One leg of a spraying drone's landing gear, 1,600 a year. Measure heights from the ground and distances from the vertical axis of the upper socket, in the plane in which the leg splays.

- Upper socket: 20.1 mm bore, from 332 mm up to a shoulder at 359 mm. An M4 bolt crosses it at 345 mm, square to the splay.
- Foot fitting: a spigot 17 mm in diameter and 40 mm long. It starts 166.5 mm out and 91 mm up, and points up and inward, 39.8° off vertical.
- A clamp of 20 mm bore grips the sloping part at 204 mm height.

Worst case is a hard landing with a full tank: 235 N upward, acting 150 mm from the socket's axis. Mud, fertiliser and wash water are daily. Nothing may stay bent.

Socket and clamp both want a 20 mm round, and the spigot wants a 17 mm hole, so a 20 x 1.5 mm tube fits all three.

Bending decides the strength. 235 N at 150 mm is 35 N m, and the tube's section modulus is 375 mm³, so it sees 94 MPa. 6061-T6 yields at about 240 MPa. That alloy cracks easily if bent hard, so the tube is bent freshly quenched and aged to T6 afterwards, then drilled and anodised.

There is a single bend of 39.8°, where the socket's axis meets the spigot's line, 291 mm up. Its 60 mm radius is three tube diameters, and it ends below the socket's mouth, so the part in the socket stays straight.

The top end has a 4.2 mm cross hole for the bolt. The lower end is bored to 17.2 mm for 40 mm, which leaves 0.1 mm all round the spigot for adhesive.

The model, in build123d:

```python
"""Leg. The origin is the corner of the bend, on the upper socket's axis and 291 mm above the ground; Z is up, and the leg splays toward +X."""

import math
from collections import namedtuple
from build123d import *

DRILL_POINT = 140
LEG_AT = (200, -14)  # the upper socket's axis from the drone's centre, along and across the rotor arm above it
LEG_D, LEG_WALL, LEG_BEND_R = 20, 1.5, 60  # bent freshly quenched, and then aged to T6
LEG_TOP, KNEE_Z = 359, 291
SKID_X, SKID_Y, SKID_Z = 238, 352, 18  # from the drone's centre and the ground: where the leg's line meets the axis of the skid that the foot fitting joins it to
LEG_BOLT_Z = 345
ELBOW_R = 50
ELBOW_GRIP = 40
ELBOW_SEAT = 17.2
CROSS_HOLE = 4.2


def sin(a):
    return math.sin(math.radians(a))


def cos(a):
    return math.cos(math.radians(a))


def tan(a):
    return math.tan(math.radians(a))


def aim(at, z_dir, x_dir=None):
    return Plane(at, x_dir=x_dir, z_dir=z_dir).location


def outline(points, plane=Plane.XY, radius=0):
    """A polygon on a plane; a third number rounds that corner, radius rounds the others."""
    with BuildSketch(plane) as shape:
        Polygon(*[p[:2] for p in points], align=None)
        for p in points:
            if r := p[2] if len(p) > 2 else radius:
                fillet(shape.vertices().sort_by_distance((p[0], p[1], 0))[0], r)
    return shape.sketch


def turned(profile):
    """Half section about Z from (diameter, z) corners."""
    return outline([(d / 2, z) for d, z in profile], Plane.XZ)


Drilling = namedtuple("Drilling", "at along d depth thread thread_depth pitch reamed", defaults=(0, 0, 0, False))


def plain(at, along, d, depth, reamed=False):
    return Drilling(at, along, d, depth, reamed=reamed)


def drill(holes):
    """Cuts drilled and tapped holes from the part that is being built."""
    for h in holes:
        tip = h.d / 2 / tan(DRILL_POINT / 2)
        mouth = [(h.thread, -1), (h.thread, h.thread_depth), (h.d, h.thread_depth)] if h.thread else [(h.d, -1)]
        section = aim(h.at, h.along) * turned([(0, -1), *mouth, (h.d, h.depth), (0, h.depth + tip)])
        revolve(section, Axis(h.at, h.along), mode=Mode.SUBTRACT)


def corner(sx, sy, along, across):
    """A point of the frame from its distances along and across the arm of that corner."""
    return sx * (along + across) * cos(45), sy * (along - across) * cos(45)


KNEE = Vector(*corner(1, 1, *LEG_AT), KNEE_Z)
HEEL = Vector(SKID_X, SKID_Y, SKID_Z)
LEG_WAY = (HEEL - KNEE).normalized()
LEG_BEND = LEG_WAY.get_angle(Vector(0, 0, -1))
ELBOW_TURN = LEG_WAY.get_angle(Vector(0, -1, 0))
ELBOW_TANGENT = ELBOW_R * tan(ELBOW_TURN / 2)
LEG_REACH = math.floor((HEEL - KNEE).length - ELBOW_TANGENT - 2)  # knee to the leg's end
LEG_ALONG = Vector(sin(LEG_BEND), 0, -cos(LEG_BEND))
LEG_HOLES = [plain((0, LEG_D / 2, LEG_BOLT_Z - KNEE_Z), (0, -1, 0), CROSS_HOLE, LEG_D + 1), plain(tuple(LEG_ALONG * LEG_REACH), tuple(-LEG_ALONG), ELBOW_SEAT, ELBOW_GRIP)]

with BuildPart() as tube:
    with BuildLine() as path:
        FilletPolyline((0, 0, LEG_TOP - KNEE_Z), (0, 0, 0), LEG_ALONG * LEG_REACH, radius=LEG_BEND_R)
    with BuildSketch(Plane.XY.offset(LEG_TOP - KNEE_Z)):
        Circle(LEG_D / 2)
        Circle(LEG_D / 2 - LEG_WALL, mode=Mode.SUBTRACT)
    sweep(path=path.wire())
    drill(LEG_HOLES)

result = tube.part
```
